Under a quadcopter's canopy, a shelf must carry the 40 g flight controller, 39 x 54 mm and centred at y = −6 mm, and the 30 g satellite receiver, 44 mm across at y = −72, each on a 34 mm square of foam. With the origin at the aircraft's centre and y toward the tail, six standoffs with level tops await it, threaded M3, at x ±36, y ±39 and at x ±22, y −104. The controller's leads leave from both sides and from its back and turn down to boards below; full thrust loads the shelf with only about 2 N, the space is dry, and 400 a year are wanted.

With 2 N to carry, mass and room for leads shape this part more than strength. It is 1.5 mm aluminium 6061-T6 sheet, cut by laser and left flat.

Under the controller and the receiver the strip is 40 mm wide. That holds the 34 mm foam squares and lets the side leads drop close beside it. Wings reach out to 82 mm only where the four outer standoffs stand, with 5 mm from hole centre to edge. Between the rear wings the edge is cut back to y = 22, just behind the controller, so its rear leads can turn straight down.

A 24 mm square window under each foam pad saves mass and leaves a 5 mm border for the adhesive. Two more windows lighten the rest. All six holes are 3.4 mm, which takes up small errors among the standoffs.

The model, in CadQuery:

```python
"""Deck."""

import cadquery as cq

M3_CLEAR = 3.4
DECK_T = 1.5
BOARD_HOLES = [(sx * 36, sy * 39) for sy in (-1, 1) for sx in (1, -1)]
CROSS_Y = 104
CROSS_TOP_X = (22, 62)
DECK_POSTS = [(s * CROSS_TOP_X[0], -CROSS_Y) for s in (1, -1)]
CONTROLLER_Y = -6
RECEIVER_Y = -72
PAD_SIZE = 34


def pad(width, length, radius, at=(0, 0)):
    return cq.Workplane("XY").center(*at).rect(width, length).extrude(DECK_T).edges("|Z").fillet(radius)


def whole(half):
    return [*half, *[(-x, y) for x, y in reversed(half)]]


part = (
    cq.Workplane("XY")
    .polyline(whole([(27, -CROSS_Y - 5), (27, -CROSS_Y + 5), (20, -90), (20, -54), (41, -44), (41, -33), (20, -26), (20, 18), (41, 33), (41, 44), (30, 44), (14, 22)]))
    .close()
    .extrude(DECK_T)
    .edges("|Z")
    .fillet(3)
)
for y, width, length in ((-40, 34, 18), (-100, 26, 10)):
    part = part.cut(pad(width, length, 4, (0, y)))
for y in (CONTROLLER_Y, RECEIVER_Y):
    part = part.cut(pad(PAD_SIZE - 10, PAD_SIZE - 10, 4, (0, y)))
part = part.cut(cq.Workplane("XY").pushPoints(BOARD_HOLES + DECK_POSTS).circle(M3_CLEAR / 2).extrude(DECK_T))

result = part
```
